We need the fan wheel of a small robot vacuum cleaner, with as much suction as the room allows. The motor gives 1 mN m at 10,000 rpm and turns anticlockwise seen from above. The air is filtered.

Datum: shaft axis and the motor's top face.
- Shaft: 2 mm, knurled, tip at +5.8 mm. The motor's bearing boss is 6.2 mm across and 1.4 mm high.
- The motor's holder is 27 mm across and reaches +1.2 mm. Its two screw heads reach radius 19.2 mm, tops at -2.3 mm.
- Air enters from above through a 34 mm eye. The ceiling is at +7.2 mm inside radius 22.4 mm, and slopes down to +4.0 mm at radius 26.4 mm and beyond.
- The scroll leaves a radius of 33 mm at its narrowest; its floor is at -12.4 mm.

200,000 a year.

Suction grows with the square of tip speed, so the wheel takes all but 3 mm of the radius: 60 mm across. At 10,000 rpm the tip runs at 31 m/s, good for about 0.5 x 1.2 x 31.4² = 590 Pa with the inlet shut. The working flow has to be tested.

The motor stands in the middle of the room, so the back plate is a dish that passes over the holder and its screws and drops to -7.6 mm at the rim. This makes the blades nearly 10 mm high at the outside, though the ceiling is low. Fourteen blades curve back from the turn and clear the ceiling by 0.8 mm.

Polypropylene is light and tough. The plate is about 1.1 mm thick, and the blades taper upward from 1.3 mm for release. A closed hub with a 1.92 mm bore is pressed onto the knurl.

CAD program (CadQuery, mm):

```python
"""Impeller. A dished plate over the motor, with blades that curve back from its anticlockwise turn.

Heights count from the floor under the robot; the motor's top face, the brief's datum, is at z = 20.
"""

import math
import cadquery as cq

WALL = 1.6
DRAFT = 1.0
PRESS = 0.08
LEAD = 0.3  # lead-in chamfer
SHAFT_D = 2.0
UNDER = 6
FLOOR = UNDER + WALL
FAN_D = 60
BLADES = 14
BLADE_TOP = 23.2
FAN_MOTOR_H = 12.4
FAN_SHAFT = 18.2


def polar(radius, degrees):
    return radius * math.cos(math.radians(degrees)), radius * math.sin(math.radians(degrees))


def turned(points):
    """Revolves a polygon of (radius, height) points about the Z axis."""
    return cq.Workplane("XZ").polyline(points).close().revolve(360, (0, 0, 0), (0, 1, 0))


IMPELLER_HUB = FLOOR + FAN_MOTOR_H + 2.2
IMPELLER_UNDER = [(0, IMPELLER_HUB), (14.6, IMPELLER_HUB), (20.4, 18.6), (23, 13.4), (FAN_D / 2, 12.4)]

hub, rim = IMPELLER_HUB, IMPELLER_UNDER[-1][1]

blade = (
    cq.Workplane("XY", origin=(0, 0, rim))
    .moveTo(*polar(19.5, 0))
    .threePointArc(polar(24.5, -9), polar(FAN_D / 2 - 1, -22))
    .offset2D(1.3 / 2)
    .extrude(BLADE_TOP - rim, taper=DRAFT)
)
blades = blade
for i in range(1, BLADES):
    blades = blades.union(blade.rotate((0, 0, 0), (0, 0, 1), i * 360 / BLADES))
blades = blades.cut(turned([*IMPELLER_UNDER, (FAN_D / 2, 0), (0, 0)]))

plate = turned([
    *IMPELLER_UNDER,
    (FAN_D / 2, rim + 1.1),
    (23.8, 14.4),
    (21.3, 19.3),
    (14.9, hub + 1.1),
    (2.9, hub + 1.1),
    (2.6, hub + 4.4),
    (0, hub + 4.4),
]).edges(">Z").fillet(1)

# Blind press hole for the shaft, with a lead-in at the mouth
bore_r = (SHAFT_D - PRESS) / 2
bore = turned([
    (0, hub),
    (bore_r + LEAD, hub),
    (bore_r, hub + LEAD),
    (bore_r, FLOOR + FAN_SHAFT),
    (0, FLOOR + FAN_SHAFT),
])

result = blades.union(plate).cut(bore)
```
